- Drives the roll joint of a robot's forearm by toothed belt, from a 200 W servo motor.
- Belt: 3 mm pitch, round-tooth profile, 9 mm wide, 417 mm long.
- Driven pulley: 84 teeth, 99.5 mm away; the motor can shift 2 mm either way. It has a flange on one side only, the side toward the motor's body. A 50:1 reducer follows it.
- Motor shaft: 11 mm, with a 4 mm key and 10.8 mm free beyond its shoulder. An M4 screw with a 16 mm washer closes the end.
- Motor torque 0.64 N m, three times that at peak; at most 6,000 rpm.
- The joint must turn at 470°/s and hold 22 N m.
- Inside a closed cover. 3,000 a year.

Belt length and centre distance leave only a few tooth counts, and 60 fits: 2 × 99.5 + 1.5 × (60 + 84) + 1.3 = 416.3 mm, which a small shift of the motor makes good. The motor then runs at 78.3 × 50 × 84/60 = 5,480 rpm. With about two thirds of the power arriving, the joint gets near 30 N m.

At peak the belt pulls 1.92 / 0.0286 = 67 N, so aluminium is strong enough, and its low inertia suits a fast motor. I turn the blank from 6061-T6, mill the teeth and broach the keyway.

The toothed land is 9.7 mm wide for the 9 mm belt. One 61 mm flange stands on the side away from the motor, and the other pulley guides the opposite edge. The hub is 11.2 mm long, 0.4 mm more than the shaft, so the end washer clamps the pulley and not the shaft's end.

CAD program (build123d, mm):

```python
"""Roll motor pulley."""

import math
from typing import NamedTuple
from build123d import *

FRONT = (1, 0, 0)
LEFT = (0, 1, 0)
UP = (0, 0, 1)
TAP_DRILL = {3: 2.5, 4: 3.3, 5: 4.2, 6: 5, 8: 6.8, 10: 8.5, 16: 14}
KEYS = {8: (3, 1.2), 11: (4, 1.5), 19: (6, 2.5), 22: (6, 2.5)}  # by the shaft, as on servo motors: width, and rise above the shaft
KEY_PLAY = 0.2
LEAD_IN = 0.5
EDGE_BREAK = 0.4


class Seat(NamedTuple):
    """A stepped bore, (d, depth) from the face at; that face is spot-faced (d, height of what is cleared above it)."""
    out: tuple
    at: tuple
    steps: list
    spot: tuple = ()


class Flat(NamedTuple):
    """A milled face: its middle, its size and the stock on it."""
    out: tuple
    at: tuple
    size: tuple
    stock: float = 6


class Rebate(NamedTuple):
    """A step round a face for a cover's gasket. The cover's bosses sit on the face, and so set the squeeze."""
    out: tuple
    at: tuple
    corners: list


class Rim(NamedTuple):
    """The broken edge of a milled face: round its corners, or on a circle of d from one angle to another. tip: how deep the chamfer mill's point runs."""
    out: tuple
    at: tuple
    corners: list = []
    d: float = 0
    arc: tuple = (0, 360)
    tip: float = 1.5


class Notch(NamedTuple):
    """A round-ended slot in a face that looks along out; it runs from at toward an edge."""
    out: tuple
    at: tuple
    toward: tuple
    length: float
    depth: float = 5
    width: float = 5


class Motor(NamedTuple):
    """A servo motor: flange on z = 0, shaft along +z, sockets toward +x. lengths: winding, brake, encoder; shaft: d, end, shoulder."""
    name: str
    square: float
    lengths: tuple
    pilot: tuple
    shaft: tuple
    circle: float
    screw: int
    grams: int


def facing(at, out):
    return Plane(origin=at, x_dir=LEFT if out[0] else FRONT, z_dir=out)


SERVO = "200 V with 24 V brake and absolute encoder"
MOTOR_R = Motor(f"AC servo motor 200 W 0.64 N m {SERVO}", 60, (44, 22, 20), (50, 3), (11, 16, 5.2), 70, 4, 1400)
BELT_PITCH = 3
PITCH_LINE = 0.38
GROOVE_D = 2
GROOVE_DEPTH = 1.2
TOOTH_TIP_R = 0.35
R_TEETH = (60, 84)
FOAM_GAP = 1
RIM_GASKET = 3


def outline(corners):
    """A face within straight edges; a third number rounds that corner."""
    face = Face(Wire.make_polygon([(*c[:2], 0) for c in corners]))
    for x, y, radius in (c for c in corners if len(c) == 3):
        face = face.fillet_2d(radius, [face.vertices().sort_by_distance((x, y, 0))[0]])
    return face if face.normal_at().Z > 0 else -face


def inset(corners, width):
    """Rounded corners, moved so that the outline runs width further in."""
    points = [Vector(c[:2]) for c in corners]
    runs = [(b - a).normalized() for a, b in zip(points, points[1:] + points[:1])]
    turn = math.copysign(1, sum(runs[k - 1].cross(run).Z for k, run in enumerate(runs)))
    moved = []
    for k, (x, y, radius) in enumerate(corners):
        a, b = runs[k - 1], runs[k]
        shift = Vector(0, 0, turn).cross(a + b) * (width / (1 + a.dot(b)))
        moved.append((x + shift.X, y + shift.Y, radius - width * math.copysign(1, turn * a.cross(b).Z)))
    return moved


def disc(d, x=0, y=0):
    return Face(Wire.make_circle(d / 2, Plane((x, y, 0))))


def slot(d, travel, x, y):
    a, b, r = x - travel / 2, x + travel / 2, d / 2
    return Face(Wire([Edge.make_line((a, y - r), (b, y - r)), Edge.make_three_point_arc((b, y - r), (b + r, y), (b, y + r)),
                      Edge.make_line((b, y + r), (a, y + r)), Edge.make_three_point_arc((a, y + r), (a - r, y), (a, y - r))]))


def pierced(face, *openings):
    return face.cut(*openings).faces()[0]


def turned(profile, at=(0, 0, 0), out=UP, mode=Mode.ADD):
    """Revolves (r, z) corners about the line through at."""
    plane = facing(at, out)
    revolve(Plane(plane.origin, plane.x_dir, -plane.y_dir) * outline(profile), Axis(at, out), mode=mode)


def slab(face, z0, z1, plane=Plane.XY, mode=Mode.ADD):
    extrude(plane.offset(z0) * face, z1 - z0, dir=plane.z_dir, mode=mode)


def drafted(face, height, edge=0.0, draft=1.5):
    """A boss on the XY plane that narrows as it rises (or sinks), with a rounded top edge."""
    solid = Solid.extrude(face, (0, 0, height))
    walls = [f for f in solid.faces() if abs(f.normal_at().Z) < 0.5]
    solid = solid.draft(walls, Plane.XY, draft if height > 0 else -draft)
    return solid.fillet(edge, solid.faces().sort_by(Axis.Z)[-1 if height > 0 else 0].edges()) if edge else solid


def break_edge(rim):
    """Takes a 45 degree chamfer off the rim of a face."""
    plane, beyond = facing(rim.at, rim.out), rim.tip - EDGE_BREAK
    if rim.corners:
        floor = outline(inset(rim.corners, -beyond))
        chip = Solid.extrude(floor, (0, 0, rim.tip)).cut(drafted(floor, rim.tip, draft=45))
        add(plane.offset(-rim.tip) * chip, mode=Mode.SUBTRACT)
    else:
        r, (start, stop) = rim.d / 2, rim.arc
        chip = Rot(0, 0, start) * (Plane.XZ * outline([(r - EDGE_BREAK, 0), (r + beyond, -rim.tip), (r + beyond, 0)]))
        revolve(plane * chip, Axis(rim.at, rim.out), stop - start, mode=Mode.SUBTRACT)


def machine(*cuts):
    """Takes milled faces, seats and holes out of the part being built."""
    for cut in cuts:
        if isinstance(cut, Flat):
            with Locations(facing(cut.at, cut.out)):
                Box(*cut.size, cut.stock, align=(Align.CENTER, Align.CENTER, Align.MIN), mode=Mode.SUBTRACT)
        elif isinstance(cut, Rebate):
            slab(pierced(*(outline(inset(cut.corners, width)) for width in (-8.5, RIM_GASKET + 0.2))), -FOAM_GAP, 1, facing(cut.at, cut.out), Mode.SUBTRACT)
        elif isinstance(cut, Rim):
            break_edge(cut)
        elif isinstance(cut, Notch):
            slab(slot(cut.width, cut.length, cut.length / 2, 0), -cut.depth, 0, Plane(cut.at, cut.toward, cut.out), Mode.SUBTRACT)
        elif isinstance(cut, Seat):
            profile, top = [(0, cut.spot[1]), (cut.spot[0] / 2, cut.spot[1]), (cut.spot[0] / 2, 0)] if cut.spot else [(0, 0)], 0
            for k, (d, depth) in enumerate(cut.steps):
                profile += [(d / 2 + LEAD_IN, -top), (d / 2, -top - LEAD_IN)] if has_lead_in(cut, k) else [(d / 2, -top)]
                profile, top = profile + [(d / 2, -depth)], depth
            turned(profile + [(0, -top)], cut.at, cut.out, Mode.SUBTRACT)
        else:
            steps = [cut.sink] * bool(cut.sink[0]) + ([(cut.d, cut.thread), (TAP_DRILL[cut.d], cut.depth)] if cut.thread else [(cut.d, cut.depth)])
            tops = [0] + [depth for _, depth in steps]
            profile = [(0, 0), *(p for (d, depth), top in zip(steps, tops) for p in ((d / 2, -top), (d / 2, -depth))), (0, -cut.depth - 0.3 * steps[-1][0] * cut.pointed)]
            drill = Solid.revolve(Plane.XZ * outline(profile), 360, Axis.Z)
            add([facing(spot, cut.out).location * drill for spot in cut.spots], mode=Mode.SUBTRACT)


def has_lead_in(seat, step):
    """A step is chamfered if the shoulder above it is wide enough."""
    return step == 0 or seat.steps[step - 1][0] - seat.steps[step][0] >= 7


def polar(radius, angle):
    return (radius * math.cos(angle), radius * math.sin(angle), 0)


class Round(NamedTuple):
    """A turned piece from z = start upward; outside and bore are steps (d, up to z). Ends and shoulders are chamfered by edge."""
    start: float
    outside: list
    bore: list = []
    edge: float = 0.5


def contour(piece, inside=False):
    """The (r, z) corners of a turned piece's outside or bore, from below upward."""
    steps, sign, c = piece.bore if inside else piece.outside, -1 if inside else 1, piece.edge
    if not steps:
        return [(0, piece.start), (0, piece.outside[-1][1])]
    points, z0 = [], piece.start
    for k, (d, z1) in enumerate(steps):
        r = d / 2
        below, above = (not 0 <= j < len(steps) or sign * (d - steps[j][0]) >= 5 * c for j in (k - 1, k + 1))
        points += ([(r - sign * c, z0), (r, z0 + c)] if below else [(r, z0)]) + ([(r, z1 - c), (r - sign * c, z1)] if above else [(r, z1)])
        z0 = z1
    return points


def lathe(piece):
    turned(contour(piece) + contour(piece, inside=True)[::-1])


def pulley_d(teeth):
    return round(teeth * BELT_PITCH / math.pi - 2 * PITCH_LINE, 2)


def pulley_blank(teeth, width, bore):
    return Round(0, [(round(pulley_d(teeth) + 4), 1), (pulley_d(teeth), width + 1.7), (bore + 2.4, width + 2.2)], [(bore, width + 2.2)], 0.2)


def groove_form(teeth):
    """The radii on which the centres of a groove and of its rounded tips lie, and the angle between them."""
    groove, tip = pulley_d(teeth) / 2 - GROOVE_DEPTH + GROOVE_D / 2, pulley_d(teeth) / 2 - TOOTH_TIP_R
    return groove, tip, math.acos((groove ** 2 + tip ** 2 - (GROOVE_D / 2 + TOOTH_TIP_R) ** 2) / (2 * groove * tip))


def pulley_face(teeth):
    (groove, tip, spread), rim, step, edges = groove_form(teeth), pulley_d(teeth) / 2, 2 * math.pi / teeth, []
    for middle in (k * step for k in range(teeth)):
        flanks = []
        for side in (-1, 1):
            centre, crest = (Vector(polar(r, middle + side * spread)) for r in (tip, rim))
            flank = centre + (Vector(polar(groove, middle)) - centre).normalized() * TOOTH_TIP_R
            edges.append(Edge.make_three_point_arc(flank, centre + (flank + crest - 2 * centre).normalized() * TOOTH_TIP_R, crest))
            flanks.append(flank)
        edges.append(Edge.make_three_point_arc(flanks[0], polar(rim - GROOVE_DEPTH, middle), flanks[1]))
        edges.append(Edge.make_three_point_arc(*(polar(rim, middle + a) for a in (spread, step / 2, step - spread))))
    return Face(Wire(edges))


R_BELT_WIDTH = 9
R_MOTOR_PULLEY = pulley_blank(R_TEETH[0], R_BELT_WIDTH, MOTOR_R.shaft[0])


def key_slot(shaft, play=0.0):
    half, top = KEYS[shaft][0] / 2, shaft / 2 + KEYS[shaft][1] + play
    return outline([(0, -half), (top, -half), (top, half), (0, half)])


def keyway(blank):
    bore, length = blank.bore[0]
    slab(key_slot(bore, KEY_PLAY), blank.start, length, mode=Mode.SUBTRACT)


blank = R_MOTOR_PULLEY
teeth = R_TEETH[0]
holes = None

with BuildPart() as wheel:
    lathe(blank)
    slab(pierced(disc(pulley_d(teeth) + 2), pulley_face(teeth)), 1, 12, mode=Mode.SUBTRACT)
    if holes:
        machine(holes)
    else:
        keyway(blank)

result = wheel.part
```
